This plate joins the equipment chassis of an underwater vehicle to its hull, in the dry; 20 a year. Datum: hull axis, y to port, z up.
- Behind: the hull's end ring, Ø184 to Ø208, with six M5 threads on radius 96.5, at 0, 60, 120, 174, 240 and 300° from the top toward starboard.
- Around: a Ø210 bore that slides over it.
- Rails, 12 square, with an M5 thread in the end that meets this plate: two in front at y = ±84, z = -6; two behind at y = ±68, z = -36.
- In front, a battery case covers z = 47 to 85, with M4 screws at y = ±42, z = 66.
- A battery cradle butts on the front face at z = -73, y = ±21 to ±55.
- Many cables pass through the middle.
- Load: about 13 kg, 320 mm in front, unsupported when the hull is off.

The moment is 13 × 9.81 × 0.32 = 41 N·m. Over six screws on radius 96.5 the most loaded one takes about 140 N, so strength is easy and stiffness sets the plate. I take 8 mm 6061-T6, which also gives the M4 screws full threads. All features go straight through, so one laser-cut blank with drilled and tapped holes is enough, tumbled and anodised.

At Ø207 it slides inside the bore with 1.5 mm all round. The cable window is shaped round the neighbours. Above z = 6 it opens to y = ±76. Below that it narrows to ±54, which leaves metal round all four rail screws. It stops at z = 44, under the battery case, and at z = -58, so that the cradle meets solid plate. Its corners are rounded to 8, to spare the cables.

The model, in OpenSCAD:

```openscad
// Chassis flange, drawn flat: x to port, y up, and z forward from the face on the hull's end ring; the origin is on the hull's axis.

$fn = 96;

CLEARANCE_5 = 5.5;  // ISO 273 medium
KEY_STEP = 6;  // degrees; the odd screw is the lowest, so far to starboard of the bottom

// The angles of a ring of screws. One is out of step, so that the joint goes together one way only.
function keyed(count) = [for (k = [0:count - 1]) 360 / count * (k + 0.5) - (k == count - 2 ? KEY_STEP : 0)];

FLANGE_D = 207;
FLANGE_SCREW_R = 96.5;
FRAME_T = 8;
WINDOW_TOP = 44;
WINDOW_R = 8;
RAIL = 12;
MAIN_RAIL_Y = 84;
CONTROL_RAIL_Y = 68;
CONTROL_TRAY_Z = -30;
CASE_EAR = 12;
RESERVE_LENGTH = 72;
RESERVE_Y = 66;
THREAD_D = 4;
eps = 0.01;

FLANGE_THREADS = [for (end = [-1, 1]) [end * (RESERVE_LENGTH + CASE_EAR) / 2, RESERVE_Y]];
FLANGE_SCREWS = [for (angle = keyed(6)) FLANGE_SCREW_R * [cos(angle), sin(angle)]];
RAIL_HOLES = [
    for (side = [-1, 1], rail = [[MAIN_RAIL_Y, 0], [CONTROL_RAIL_Y, CONTROL_TRAY_Z]])
        [side * rail.x, rail.y - RAIL / 2]
];

// Round openings through the frame, at these places.
module holes(places, d) {
    for (place = places)
        translate([place.x, place.y, -eps])
            cylinder(h = FRAME_T + 2 * eps, d = d);
}

module window() {
    side = [[54, -58], [54, 6], [76, 6], [70, WINDOW_TOP]];
    // Rounds the inner and the outer corners alike.
    offset(r = WINDOW_R)
        offset(r = -2 * WINDOW_R)
            offset(delta = WINDOW_R)
                polygon(concat(side, [for (i = [len(side) - 1:-1:0]) [-side[i].x, side[i].y]]));
}

module chassis_flange() {
    difference() {
        cylinder(h = FRAME_T, d = FLANGE_D, $fn = 360);
        translate([0, 0, -eps])
            linear_extrude(height = FRAME_T + 2 * eps)
                window();
        holes(FLANGE_THREADS, THREAD_D);
        holes(concat(FLANGE_SCREWS, RAIL_HOLES), CLEARANCE_5);
    }
}

chassis_flange();
```
